Half of a small electronics case for a washable toy, 20,000 a year. Datum is the middle of the parting plane: x across, y toward the antenna end, z into this half.

The other half is 50 x 80 mm, less the corner beyond (25, 29.5), (10, 29.5) and (3, 40). It has tongues 0.8 mm thick and 1.2 mm high, and takes 2 x 8 mm screws at x = ±20, y = -35 and 5. This half holds a 28 x 5 mm speaker at (0, -12) on a 30 mm foam ring, clamped by two screws at x = ±18, and a microphone in an 8.2 mm rubber boot, 4.7 mm long, at (14, 17).

The end at y = -40 must admit a plug body of 12.35 x 6.5 mm at x = 0, whose 8.94 x 3.2 mm socket ends at y = -38.95, a 4.2 x 3.8 mm knob sliding 2 mm at x = 11.2, z = 0.6, a 4.6 mm button at -13.4 and a 2 mm light pipe at -8.45. A 6.8 x 6 mm socket leaves the step at x = 16.5, z = 1.4. Children squeeze and drop it.

ABS takes drops well and moulds thin. The half is 15.5 mm deep, with 2 mm walls and a 1.5 mm broad face. Every side opening is split by the parting plane, so the mould opens straight with no slide. The square openings are widest at the parting, with sides leaning 5 degrees, to let the steel close on a slope.

Screw wells run down to a 2 mm land at the parting, so an 8 mm screw has 6 mm left for the other half. Rebates take the tongues with 0.15 mm of play.

A ring of 30.6 mm bore centres the speaker's foam, and two bosses, 5 mm high, take the clamp's screws. The grille has 37 holes of 2.3 mm, together 154 mm². The microphone's pocket is 8 mm wide, which squeezes the boot, and has a 1.5 mm port. It lies 32 mm from the speaker's centre, to pick up less of its sound.

The model, in CadQuery:

```python
"""Case front."""

import math
import cadquery as cq

RIGHT, LEFT = 1, -1  # as seen from the front
SIDES = (RIGHT, LEFT)
CASE_W, CASE_H, CASE_R, CASE_EDGE, WALL, DRAFT = 50, 80, 6.5, 2.5, 2, 1
CASE_FRONT = 15.5
FLOOR = 1.5
NOSE_X, SHOULDER = 3, (10, 29.5)  # the nose holds the antenna, 15 clear of cell, speaker, plugs and screws; the touch plug stands free on the shoulder beside it
LIP_T, LIP_H, LIP_PLAY, LIP_SIDE_L, LIP_NOSE_L, LIP_NOSE_X = 0.8, 1.2, 0.15, 44, 16, -9.5
RIB_DRAFT = 0.8
SHUT_OFF = 5
WINDOW_R = 0.5
PILOT_D = 1.6
CLEAR_D = 2.3
BOSS_D = 4.4
CASE_SCREW_X, CORNER_SCREW_Y, SIDE_SCREW_Y = 20, -35, 5
CASE_SCREWS = [(side * CASE_SCREW_X, y) for side in SIDES for y in (CORNER_SCREW_Y, SIDE_SCREW_Y)]
WELL_D, WELL_OUT_D, WELL_FLOOR = 4.6, 6.8, 2
BOARD_Z = -1.6
SPEAKER_Y = -12
GRILLE_HOLE_D, GRILLE_PITCH, GRILLE_RINGS = 2.3, 3.6, 3
SEAT_D, SEAT_T, SEAT_H = 30.6, 1, 2.2
CLAMP_BOSS_H = 5
CLAMP_SCREWS = [(-18, SPEAKER_Y), (18, SPEAKER_Y)]
MIC_AT, MIC_PORT_D, MIC_POCKET_D, MIC_POCKET_H = (14, 17), 1.5, 8, 4.7
USB_SHELL = (8.94, 3.2)
USB_PLAY = 0.3
USB_PLUG_ROOM, USB_RECESS = (12.8, 7), 0.9  # takes the largest USB Type-C plug's body, 12.35 x 6.5, with square corners
POWER_AT = (11.2, -33.4)
KNOB = (4.2, 3.8)
TALK_AT = (-13.4, -33.7)
BUTTON_D = 4.6
CAP_PLAY = 0.3
OVERTRAVEL = 0.45
PIPE_X = -8.45
PIPE_D = 2
PIPE_PLAY = 0.2
SOCKET_WALL = 0.6
TOUCH_SOCKET = (16.5, SHOULDER[1])  # its mouth
TOUCH_PLUG = (5.6, 4.8, 12.8)
TOUCH_PLAY = 0.3
FRONT_FLOOR = CASE_FRONT - FLOOR
PORT_WALL = WALL - CASE_H / 2
TOUCH_Z = BOARD_Z + SOCKET_WALL + TOUCH_PLUG[1] / 2
SLIDE_SWITCH_MID = 2.2  # height of the body's middle above the board
SLIDE_SWITCH_TRAVEL = 2  # travel from one position to the next


def port_plane(x, y, z=0.0):
    """A workplane parallel to the port face, looking out of it."""
    return cq.Workplane("XZ", origin=(x, y, z))


def case_form(inset=0.0):
    """The case front as a solid, from the parting up."""
    corners = [(-CASE_W / 2, -CASE_H / 2), (CASE_W / 2, -CASE_H / 2), (CASE_W / 2, SHOULDER[1]), SHOULDER, (NOSE_X, CASE_H / 2), (-CASE_W / 2, CASE_H / 2)]
    outline = cq.Wire.makePolygon([cq.Vector(x, y, 0) for x, y in corners], close=True)
    outline = outline.fillet2D(CASE_R, outline.Vertices())
    form = cq.Workplane(obj=outline).toPending()
    if inset:
        form = form.offset2D(-inset)
    return (
        form.extrude(CASE_FRONT - inset * FLOOR / WALL, taper=DRAFT)
        .faces(">Z")
        .edges()
        .fillet(max(CASE_EDGE - inset, 0.8))
    )


def case_lips(grow):
    """The rebates in the front half, for the tongues on the back half."""
    return (
        cq.Workplane("XY")
        .rarray(CASE_W - 2 * WALL + LIP_T, 1, 2, 1)
        .rect(LIP_T + 2 * grow, LIP_SIDE_L + 2 * grow)
        .pushPoints([(LIP_NOSE_X, LIP_T / 2 - PORT_WALL)])
        .rect(LIP_NOSE_L + 2 * grow, LIP_T + 2 * grow)
        .extrude(LIP_H + grow)
    )


def window(wide, high, centre):
    """A square opening in the case's rim, whose sides lean out toward the parting."""
    slope = math.tan(math.radians(SHUT_OFF))
    ends, waist = (centre - high / 2, centre + high / 2), wide / 2 + (abs(centre) + high / 2) * slope
    side = [(waist - abs(z) * slope, z) for z in (ends[0], 0, ends[1])]
    points = side + [(-x, z) for x, z in side[::-1]]
    return cq.Sketch().polygon(points + points[:1]).vertices(">Y or <Y").fillet(WINDOW_R).reset()


def case_openings():
    """All openings straddle the parting, so that neither mould needs a slide; the square ones are widest there, so that the moulds shut on a slope."""
    ports = (
        port_plane(0, PORT_WALL + 0.5)
        .slot2D(USB_SHELL[0] + 2 * USB_PLAY, USB_SHELL[1] + 2 * USB_PLAY)
        .pushPoints([(TALK_AT[0], 0)])
        .circle(BUTTON_D / 2 + CAP_PLAY)
        .pushPoints([(PIPE_X, 0)])
        .circle((PIPE_D + PIPE_PLAY) / 2)
        .extrude(2 * WALL)
    )
    power = (
        port_plane(POWER_AT[0], PORT_WALL + 0.5)
        .placeSketch(window(KNOB[0] + SLIDE_SWITCH_TRAVEL + 2 * OVERTRAVEL, KNOB[1] + 2 * CAP_PLAY, BOARD_Z + SLIDE_SWITCH_MID))
        .extrude(2 * WALL)
    )
    plug = port_plane(0, USB_RECESS - CASE_H / 2).placeSketch(window(*USB_PLUG_ROOM, 0)).extrude(WALL)
    touch = (
        port_plane(TOUCH_SOCKET[0], TOUCH_SOCKET[1] + WALL)
        .placeSketch(window(*(size + 2 * (SOCKET_WALL + TOUCH_PLAY) for size in TOUCH_PLUG[:2]), TOUCH_Z))
        .extrude(2.5 * WALL)
    )
    return ports.union(power).union(plug).union(touch)


def screw_wells():
    return (
        cq.Workplane("XY", origin=(0, 0, WELL_FLOOR))
        .pushPoints(CASE_SCREWS)
        .circle(WELL_D / 2)
        .extrude(CASE_FRONT, taper=-RIB_DRAFT)
    )


def cone(bottom_r, top_r, height, x, y, z):
    """An upright cone, standing on z."""
    return cq.Workplane(obj=cq.Solid.makeCone(bottom_r, top_r, height, cq.Vector(x, y, z)))


screw_posts = (
    cq.Workplane("XY")
    .pushPoints(CASE_SCREWS)
    .circle(WELL_OUT_D / 2)
    .extrude(FRONT_FLOOR + 0.5, taper=-RIB_DRAFT)
)
clamp_bosses = (
    cq.Workplane("XY", origin=(0, 0, FRONT_FLOOR - CLAMP_BOSS_H))
    .pushPoints(CLAMP_SCREWS)
    .circle(BOSS_D / 2)
    .extrude(CLAMP_BOSS_H + 0.5, taper=-RIB_DRAFT)
)
speaker_seat = cone(SEAT_D / 2 + SEAT_T, SEAT_D / 2 + SEAT_T + 0.1, SEAT_H, 0, SPEAKER_Y, FRONT_FLOOR - SEAT_H).cut(
    cq.Workplane("XY", origin=(0, SPEAKER_Y, FRONT_FLOOR - SEAT_H)).circle(SEAT_D / 2).extrude(SEAT_H)
)
mic_pocket = cone(MIC_POCKET_D / 2 + SEAT_T, MIC_POCKET_D / 2 + SEAT_T + 0.1, MIC_POCKET_H, *MIC_AT, FRONT_FLOOR - MIC_POCKET_H).cut(
    cone(MIC_POCKET_D / 2 + 0.04, MIC_POCKET_D / 2, MIC_POCKET_H, *MIC_AT, FRONT_FLOOR - MIC_POCKET_H)
)
inside = (
    screw_posts.union(clamp_bosses)
    .union(speaker_seat)
    .union(mic_pocket)
    .intersect(case_form(WALL / 4))
)

front = case_form().cut(case_form(WALL)).union(inside)
for tool in (screw_wells(), case_lips(LIP_PLAY), case_openings()):
    front = front.cut(tool)

front = front.cut(cq.Workplane("XY").pushPoints(CASE_SCREWS).circle(CLEAR_D / 2).extrude(WELL_FLOOR))
front = front.cut(
    cq.Workplane("XY", origin=(0, 0, FRONT_FLOOR - CLAMP_BOSS_H))
    .pushPoints(CLAMP_SCREWS)
    .circle(PILOT_D / 2)
    .extrude(CLAMP_BOSS_H)
)
for x, y in CLAMP_SCREWS:
    front = front.cut(cone(CLEAR_D / 2, PILOT_D / 2, 0.4, x, y, FRONT_FLOOR - CLAMP_BOSS_H))

mic_port = cq.Workplane("XY", origin=(*MIC_AT, FRONT_FLOOR)).circle(MIC_PORT_D / 2).extrude(WALL)
grille = cq.Workplane("XY", origin=(0, SPEAKER_Y, FRONT_FLOOR)).circle(GRILLE_HOLE_D / 2)
for ring in range(1, GRILLE_RINGS + 1):
    grille = grille.polarArray(ring * GRILLE_PITCH, 0, 360, 6 * ring).circle(GRILLE_HOLE_D / 2)
front = front.cut(mic_port).cut(grille.extrude(WALL))

result = front
```
